Closes the drive end of a 3 kW motor, holds its front bearing and bolts to the driven machine. Positions are in mm behind the mating face.

- Machine side, FF215: 250 across, spigot 180 j6 x 4, four 14.5 holes on 215 at 45 degrees, M12 nuts behind. The machine covers the whole face, so nothing may stand proud of it.
- Frame side: end face at 40, with a 177 JS8 register at least 5 deep. Three M8 threads at radius 96, at 90, 210 and 330 degrees.
- Bearing 62 x 16, at 16 to 32, fixed both ways.
- Shaft seal 42 x 7, its outer face at 5.5.
- Windings begin at 46, between radii 50 and 81.5.
- Loads: 1.2 kN across the bearing, 37 N m.
- Wet and dusty, IP55.
- 20,000 a year.

This piece sets how true the rotor runs, so the bearing pocket and the 176.97 mm spigot for the frame are turned from the back in one chucking. Cast iron is stiff and suits sand casting face down. Walls are about 6 to 10 mm, and the flange is 12.

The frame's threads lie under the mating face. The M8 screws therefore go in from the front, in counterbores 8.5 mm deep that sink their 8 mm heads by 0.5. Bosses stand in the dish round these wells, and conical lugs behind them carry the clamping to the frame.

The bearing rests on a floor at 16 mm. A 65 mm circlip groove behind it holds it the other way. The seal has its own bore ahead of that floor.

The flange's back is spot faced to 26 mm at each hole, so the M12 washers sit flat.

The part in CadQuery (millimetres):

```python
"""Flange shield."""

import cadquery as cq

FLANGE_R, FLANGE_T = 125, 12
SPIGOT_R, SPIGOT_H = 90, 4
EDGE, BREAK = 0.5, 0.3  # chamfers on the edges of rim and spigot, and of holes and wells
FLANGE_HOLE_R, FLANGE_HOLE = 107.5, 14.5
NUT_SEAT_D, NUT_SEAT_Z = 26, 11  # spot faces on the back for M12 washers
DISH_R, DISH_Z, NOSE_Z = 84, 8, 5.5
WELL_D, WELL_DEPTH = 32, 8.5  # counterbores that sink the shield screws below the mating face
WELL_BOSS = 1  # their bosses lie so far below the spigot's face
WELL_ARC = 210  # degrees of a well's edge on the flange face that are broken, clear of the spigot
FRAME_FRONT = 40
BARREL_R = 93.5
REGISTER_R, REGISTER_L, REGISTER_PLAY = 88.5, 5, 0.015  # a transition fit that the shield screws draw home
SCREW_R = 96
LUG_R = 9
LUG_ANGLES = (90, 210, 330)
BEARING_R = 31
BEARING_W = 16
FRONT_BEARING = 16
FLOOR_R = 25.5
SEAL_R = 21
BORE_GROOVE_R, BORE_GROOVE_W = 32.5, 2.15
FRONT_SHOULDER = FRONT_BEARING + BEARING_W
HUB_R = 38
DRUM_IN = 85


def outline(*corners):
    """A face through corners (u, v), or (u, v, radius) where they are rounded."""
    points = [c[:2] for c in corners]
    shape = cq.Sketch().polygon(points + points[:1])
    for u, v, radius in (c for c in corners if len(c) == 3):
        shape = shape.reset().vertices(cq.selectors.NearestToPointSelector((u, v, 0))).fillet(radius)
    return shape.reset()


def revolved(*corners, arc=360):
    """A body of revolution about z through corners (r, z)."""
    return cq.Workplane("XZ").placeSketch(outline(*corners)).revolve(arc, (0, 0, 0), (0, 1, 0))


def at_lugs(body):
    """Copies of a body at the shield screws, its x axis pointing outwards."""
    body = body.translate((SCREW_R, 0, 0))
    return cq.Workplane(obj=cq.Compound.makeCompound(
        [body.rotate((0, 0, 0), (0, 0, 1), angle).val() for angle in LUG_ANGLES]))


def flange_shield_body():
    """The flange shield as turned, before its holes."""
    spigot, tip = REGISTER_R - REGISTER_PLAY, FRAME_FRONT + REGISTER_L
    # bosses in the dish round the screw wells
    boss = cq.Workplane(obj=cq.Solid.makeCone(WELL_D / 2 + 5, WELL_D / 2 + 7, DISH_Z + SPIGOT_H,
                                              cq.Vector(0, 0, WELL_BOSS - SPIGOT_H)))
    boss = boss.edges("<Z").fillet(2)
    bosses = at_lugs(boss).intersect(cq.Workplane("XY").cylinder(60, DISH_R + 1))
    turned = revolved(
        (SEAL_R + 0.4, NOSE_Z), (30, NOSE_Z), (DISH_R - 1, DISH_Z, 4), (DISH_R, EDGE - SPIGOT_H), (DISH_R + EDGE, -SPIGOT_H),
        (SPIGOT_R - EDGE, -SPIGOT_H), (SPIGOT_R, EDGE - SPIGOT_H), (SPIGOT_R, 0),
        (FLANGE_R - EDGE, 0), (FLANGE_R, EDGE), (FLANGE_R, FLANGE_T - EDGE), (FLANGE_R - EDGE, FLANGE_T),
        (BARREL_R, FLANGE_T + 1, 3), (BARREL_R - 1, FRAME_FRONT), (spigot, FRAME_FRONT), (spigot, tip - 0.5), (spigot - 0.5, tip),
        (DRUM_IN, tip), (DRUM_IN - 1.5, DISH_Z + 6, 4), (HUB_R + 1, NOSE_Z + 7, 4), (HUB_R, FRAME_FRONT),
        (BEARING_R + 0.5, FRAME_FRONT), (BEARING_R, FRAME_FRONT - 1), (BEARING_R, FRONT_BEARING), (FLOOR_R, FRONT_BEARING),
        (FLOOR_R, FRONT_BEARING - 1), (SEAL_R, FRONT_BEARING - 1), (SEAL_R, NOSE_Z + 1))
    lug = cq.Workplane(obj=cq.Solid.makeCone(LUG_R + 2, LUG_R, FRAME_FRONT - FLANGE_T, cq.Vector(0, 0, FLANGE_T)))
    return turned.union(bosses).union(at_lugs(lug))


def screw_well():
    """A counterbore whose edge is broken on spigot and boss, and on the flange face."""
    r, lead = WELL_D / 2, WELL_BOSS + BREAK
    well = revolved((0, -SPIGOT_H), (r + lead, -SPIGOT_H), (r, lead - SPIGOT_H), (r, WELL_DEPTH), (0, WELL_DEPTH))
    broken = revolved((r - BREAK, 0), (r + BREAK, 0), (r - BREAK, 2 * BREAK), arc=WELL_ARC)
    return well.union(broken.rotate((0, 0, 0), (0, 0, 1), -WELL_ARC / 2))


well = screw_well()
groove = cq.Workplane("XY", origin=(0, 0, FRONT_SHOULDER)).circle(BORE_GROOVE_R).extrude(BORE_GROOVE_W)
flange_holes = (
    cq.Workplane("XY", origin=(0, 0, -1))
    .polarArray(FLANGE_HOLE_R, 45, 360, 4)
    .circle(FLANGE_HOLE / 2)
    .extrude(FLANGE_T + 2)
)
nut_seats = (
    cq.Workplane("XY", origin=(0, 0, NUT_SEAT_Z))
    .polarArray(FLANGE_HOLE_R, 45, 360, 4)
    .circle(NUT_SEAT_D / 2)
    .extrude(FLANGE_T)
)
screw_hole = cq.Workplane("XY").circle(4.5).extrude(60, both=True)

shield = flange_shield_body().cut(groove).cut(flange_holes).cut(nut_seats)
shield = (
    shield.edges()
    .filter(lambda e: e.geomType() == "CIRCLE" and abs(e.radius() - FLANGE_HOLE / 2) < 1e-4)
    .chamfer(BREAK)
)
shield = shield.cut(at_lugs(well)).cut(at_lugs(screw_hole))

result = shield
```
